On a street robot, the upper edge of the nose meets kerbs and door frames first. There the 4 mm deck lies on a hull of 2 mm sheet. At each front corner, a part is needed that guards the edge and ties deck and nose together.

Take the line where the deck's top and the nose's face would meet, and the hull's middle. The deck itself ends 1 mm short of that line, with a sharp edge.

1. M4 threads wait behind both faces, 59 and 98 mm from the middle: 23 mm below the line in the nose, and 16 mm behind it in the deck.
2. The hull's side is at 105 mm; nothing may stand out past it.
3. A turntable turns 57 mm behind the line, on the middle. It sweeps a radius of 55 mm.
4. It will be scraped, and stands in rain and road salt.
5. 300 a year; left and right should be the same piece.

Scraping would soon take off a coating, so the bracket is bare 304 stainless steel, 2 mm thick. It is cut by laser, bent once to a right angle and tumbled, so no tooling is needed.

Both legs reach 30 mm from the edge, past the screws at 16 and 23 mm. The piece is 53 mm wide, from 52 to 105 mm off the hull's middle, and so ends flush with the side. Its inner rear corner is then √(52² + 27²) = 59 mm from the turntable's axis, outside the 55 mm that this sweeps.

Each leg has two 4.5 mm holes, 39 mm apart and placed evenly about the bracket's middle. That makes it symmetrical, so one piece fits both corners.

The bend has an inner radius of 2 mm, and a sharp deck edge, 1 mm behind the nose's face, runs into it: the upper leg would stand 2 − √(2² − 1²) = 0.27 mm off the deck. So the deck's designer is asked for a 1.5 mm chamfer on the upper front edge, from 52 to 105 mm off the middle on both sides. The deck's top then begins 1 + 1.5 = 2.5 mm behind the nose's face, past the bend's 2 mm, and the leg lies flat on it.

The model, in build123d:

```python
"""Corner bracket. Guards the nose's upper edge, and ties the deck to the nose. Y is across the hull, and X points to its rear.
The origin is on the line where the deck's top and the nose's face would meet, at the bracket's middle, 78.5 mm from the hull's."""

from build123d import *

HULL_X, HULL_Y = 105, 266  # half width, half length
DECK_Z = 174
TUB_T = 2
SEAM_X = 98  # the line of screws in the side plates' edges
DECK_PITCH = 50
DECK_SCREWS_Y = [k * DECK_PITCH for k in range(-5, 6)]
END_SCREWS_Z = (82, 151)
CORNER_X, CORNER_LEG, CORNER_SCREW_X = (52, HULL_X), 30, 59
X = Vector(1, 0, 0)
Z = Vector(0, 0, 1)
CUT = Mode.SUBTRACT
DOWN = (Align.CENTER, Align.CENTER, Align.MAX)
CLEARANCE = {3: 3.4, 4: 4.5, 5: 5.5, 6: 6.6}


def facing(point, out, x=None):
    """A place whose Z points along out."""
    return Plane(point, x_dir=x, z_dir=out).location


def outline(*corners):
    """A polygon; a third number rounds that corner."""
    with BuildSketch(mode=Mode.PRIVATE) as sketch:
        points = [c[:2] for c in corners]
        turning = sum(a[0] * b[1] - a[1] * b[0] for a, b in zip(points, points[1:] + points[:1]))
        Polygon(*(points if turning > 0 else points[::-1]), align=None)
        for u, v, radius in (c for c in corners if len(c) == 3 and c[2]):
            fillet(sketch.vertices().sort_by_distance((u, v, 0))[0], radius)
    return sketch.sketch


def pad(shape, low, high, plane=Plane.XY, at=((0, 0),), mode=Mode.ADD):
    """Extrudes a shape, at each of the places, between two heights over a plane."""
    with BuildSketch(plane.offset(low), mode=Mode.PRIVATE) as sketch:
        with Locations(*at):
            add(shape)
    extrude(sketch.sketch, amount=high - low, dir=plane.z_dir, mode=mode)


def drilled(points, out, d, depth, mouth=0):
    """Holes into a face that looks along out; mouth is the width of a 90 degree chamfer or countersink."""
    with Locations(*[facing(p, out) for p in points]):
        Cylinder(d / 2, depth, align=DOWN, mode=CUT)
        if mouth:
            Cone(d / 2, d / 2 + mouth, mouth, align=DOWN, mode=CUT)


def bend_radius(t):
    return t if t <= 3 else 1.5 * t


def strip(line, t):
    """The section of a bent sheet along a middle line."""
    points, r = [Vector(p) for p in line], bend_radius(t)
    ways = [(b - a).normalized() for a, b in zip(points, points[1:])]
    left, right = [], []
    for p, a, b in zip(points, ways[:1] + ways, ways + ways[-1:]):
        shift, turn = Z.cross(a + b) * (t / 2 / (1 + a.dot(b))), a.cross(b).Z
        radii = (0, 0) if abs(turn) < 1e-6 else (r, r + t) if turn > 0 else (r + t, r)
        left.append(((p + shift).X, (p + shift).Y, radii[0]))
        right.append(((p - shift).X, (p - shift).Y, radii[1]))
    return outline(*right, *left[::-1])


CORNER_LINE = [(-TUB_T / 2, -CORNER_LEG), (-TUB_T / 2, TUB_T / 2), (CORNER_LEG, TUB_T / 2)]  # its bend needs a 1.5 chamfer on the deck's edge

half, screw = (CORNER_X[1] - CORNER_X[0]) / 2, (SEAM_X - CORNER_SCREW_X) / 2
with BuildPart() as part:
    pad(strip(CORNER_LINE, TUB_T), -half, half, Plane.XZ)
    drilled([(-TUB_T, y, END_SCREWS_Z[1] - DECK_Z) for y in (-screw, screw)], -X, CLEARANCE[4], TUB_T)
    drilled([(HULL_Y + DECK_SCREWS_Y[0], y, TUB_T) for y in (-screw, screw)], Z, CLEARANCE[4], TUB_T)

result = part.part
```
